- Side arm that joins a tracker's tilt shaft to its instrument plate, and carries an adjustable end stop.
- Datum: the tilt axis and the arm's outer face.
- Shaft: 20 mm across, ending 13 mm inside the outer face. Its end has three M3 threads and two 3 mm dowels on a 14 mm circle, the threads at 0 and ±120° from forward, the dowels at ±60° and standing 4 mm out.
- Instrument plate: its rear face is 66 mm forward of the axis. Three M5 screws enter there at heights of 0 and ±43 mm, 7 mm in from the outer face.
- Stop ring: 32 mm bore, 7 mm thick, on the arm's inner side, with a lug that reaches 44 mm from the axis. An M5 screw at 29 mm radius clamps it, and it must be settable over at least 60°.
- A fixed housing stands 19 mm inside the outer face. The stop screw that the lug meets stands 5 mm out of it toward the arm, 41 mm from the axis; its head is 8.5 mm across.
- Worst torque 10.3 N m, possibly all through this arm. Outdoors; 300 a year.

A 10 mm plate is enough for the arm, but not for the plate's screws. At 7 mm from the outer face, an M5 thread would leave only 0.5 mm of wall. The front 20 mm is therefore a pad 16 mm thick. It can hardly be longer: the stop screw's head reaches 2 mm past the pad's inner face, and clears its rear edge by 0.75 mm.

The hub rises to the same height. Its outside centres the stop ring, and a socket 3 mm deep leads the arm onto the shaft. Two dowels carry the torque: 10.3 N m over their 12.1 mm spacing is 850 N each, or about 70 MPa on 4 mm of engaged length. One stands in a round hole and the other in a slot that points to the first, so small errors in spacing do not jam the fit.

The clamp screw passes through a curved slot 5.5 mm wide, which gives 80° of setting.

It is milled from 6061-T6 plate in three set-ups: one for each face and one for the threads in the front edge. A pocket 5 mm deep lightens the tail, which reaches 101 mm behind the axis.

The part in build123d (millimetres):

```python
"""Slotted cheek."""

import math
from build123d import *

PITCH = {2: 0.4, 3: 0.5, 4: 0.7, 5: 0.8, 6: 1}
CLEAR = {2: 2.4, 3: 3.4, 4: 4.5, 5: 5.5, 6: 6.6}
LEAD_IN = 0.5
DOWEL_SLOT_L, DOWEL_SLOT_W = 4, 3.03        # of two dowels, the second stands in a slot that points to the first
SHAFT_D = 20
DOWEL_D = 3
HUB_PCD = 14
HUB_DOWEL_HOLES = (6.5, 4.5)        # depth in shaft and cheek
PLATE_U = 66
PLATE_W = 200
PLATE_H = 104
PLATE_SCREW_Y = 93
PLATE_SCREW_V = (-43, 0, 43)
RECESS = 5.2
CHEEK_T, CHEEK_PAD_T, CHEEK_PAD_U, CHEEK_KNEE_U = 10, 16, 46, 56
TAIL_U, TAIL_END, TAIL_W, TAIL_R = -24, -101, 48, 19
CHEEK_HUB_D, CHEEK_DISH, CHEEK_THREAD, HUB_RECESS_D = 32, 2, 14, 6
CHEEK_SOCKET, CHEEK_SOCKET_D = 3, SHAFT_D + 0.15     # it only leads the cheek onto the dowels, which locate it
CHEEK_HOLES_U, CHEEK_POCKET_U, CHEEK_POCKET = (20, -31, -45, -75), (-95, -38), 5
SLOT_R, SLOT_FROM, SLOT_ARC = 29, 22, 80
DOWN = (Align.CENTER, Align.CENTER, Align.MAX)


def at(origin, z=(0, 0, 1), x=None):
    """A place whose z points the given way."""
    return Location(Plane(origin=origin, x_dir=x, z_dir=z))


def polar(r, angle):
    return r * math.cos(math.radians(angle)), r * math.sin(math.radians(angle))


def circle_of(pcd, count, start=0):
    return [polar(pcd / 2, start + 360 * k / count) for k in range(count)]


def outline(points, plane=Plane.XY):
    """A closed sketch. (x, y, c) is a corner with a chamfer, (x, y, 0, r) one with a radius."""
    with BuildSketch() as sketch:
        with BuildLine():
            Polyline([p[:2] for p in points], close=True)
        make_face()
        for p in points:
            corner = sketch.vertices().sort_by_distance((p[0], p[1], 0))[0]
            if len(p) == 3:
                chamfer(corner, p[2])
            elif len(p) == 4:
                fillet(corner, p[3])
    face = sketch.face()
    return plane * (face if face.normal_at().Z > 0 else -face)


def hole(d, depth):
    Cylinder(d / 2, depth, align=DOWN, mode=Mode.SUBTRACT)


def tapped(m, depth):
    """A blind thread, with its tap drill two pitches deeper."""
    hole(m, depth)
    hole(m - PITCH[m], depth + 2 * PITCH[m])


def lead_in(d, size=LEAD_IN):
    Cone(d / 2 - size, d / 2 + size, 2 * size, align=DOWN, mode=Mode.SUBTRACT)


def dowel_slot(first, second, plane=Plane.XY):
    """The slot for the second dowel of a pair: its flanks stop the turn about the first, and their distance is left free."""
    with BuildSketch(plane) as slot:
        with Locations(second):
            SlotOverall(DOWEL_SLOT_L, DOWEL_SLOT_W, rotation=math.degrees(math.atan2(second[1] - first[1], second[0] - first[0])))
    return slot.sketch


HUB_SCREWS, HUB_DOWELS = circle_of(HUB_PCD, 3), [polar(HUB_PCD / 2, angle) for angle in (60, -60)]


def make_cheek():
    """The outer face lies on z = 0 and z points inward, to the housing; x points forward from the tilt axis."""
    half = [(PLATE_U, PLATE_H / 2), (CHEEK_KNEE_U, PLATE_H / 2, 0, 20), (TAIL_U, TAIL_W / 2, 0, 30),
            (TAIL_END, TAIL_W / 2, 0, TAIL_R)]
    with BuildPart() as cheek:
        extrude(outline(half + [(p[0], -p[1], *p[2:]) for p in half[::-1]]), CHEEK_PAD_T)
        with BuildSketch(Plane.XY.offset(CHEEK_T)):     # a pad for the plate's screws and the hub stay standing
            with Locations((CHEEK_PAD_U, 0)):
                Rectangle(PLATE_W, PLATE_W, align=(Align.MAX, Align.CENTER))
            Circle(CHEEK_HUB_D / 2 - 0.1, mode=Mode.SUBTRACT)
        extrude(amount=CHEEK_PAD_T, mode=Mode.SUBTRACT)
        with BuildSketch(Plane.XY.offset(CHEEK_T)):
            with Locations((sum(CHEEK_POCKET_U) / 2, 0)):
                RectangleRounded(CHEEK_POCKET_U[1] - CHEEK_POCKET_U[0], TAIL_W - 12, TAIL_R - 6)
        extrude(amount=-CHEEK_POCKET, mode=Mode.SUBTRACT)
        with Locations((0, 0, CHEEK_PAD_T)):
            hole(CHEEK_SOCKET_D, CHEEK_SOCKET)
            lead_in(CHEEK_SOCKET_D, 0.3)
            with Locations(HUB_DOWELS[0]):      # this hole and the slot carry the shaft's torque
                hole(DOWEL_D, CHEEK_SOCKET + HUB_DOWEL_HOLES[1])
        extrude(dowel_slot(*HUB_DOWELS, Plane.XY.offset(CHEEK_PAD_T - CHEEK_SOCKET)), -HUB_DOWEL_HOLES[1], mode=Mode.SUBTRACT)
        with Locations(at((0, 0, 0), (0, 0, -1), (1, 0, 0))):
            hole(CHEEK_HUB_D, CHEEK_DISH)
            with Locations(*HUB_SCREWS):
                hole(HUB_RECESS_D, RECESS)
                hole(CLEAR[3], CHEEK_PAD_T)
            with Locations(*[(u, 0) for u in CHEEK_HOLES_U]):
                hole(4, CHEEK_T)
        with Locations(*[at((PLATE_U, v, PLATE_W / 2 - PLATE_SCREW_Y), (1, 0, 0)) for v in PLATE_SCREW_V]):
            tapped(5, CHEEK_THREAD)
    return cheek.part


with BuildPart() as cheek:
    add(make_cheek())
    with BuildSketch():     # the stop ring is set and clamped through this slot
        with BuildLine(mode=Mode.PRIVATE):
            arc = CenterArc((0, 0), SLOT_R, -SLOT_FROM, SLOT_ARC)
        SlotArc(arc, CLEAR[5])
    extrude(amount=CHEEK_T, mode=Mode.SUBTRACT)

result = cheek.part
```
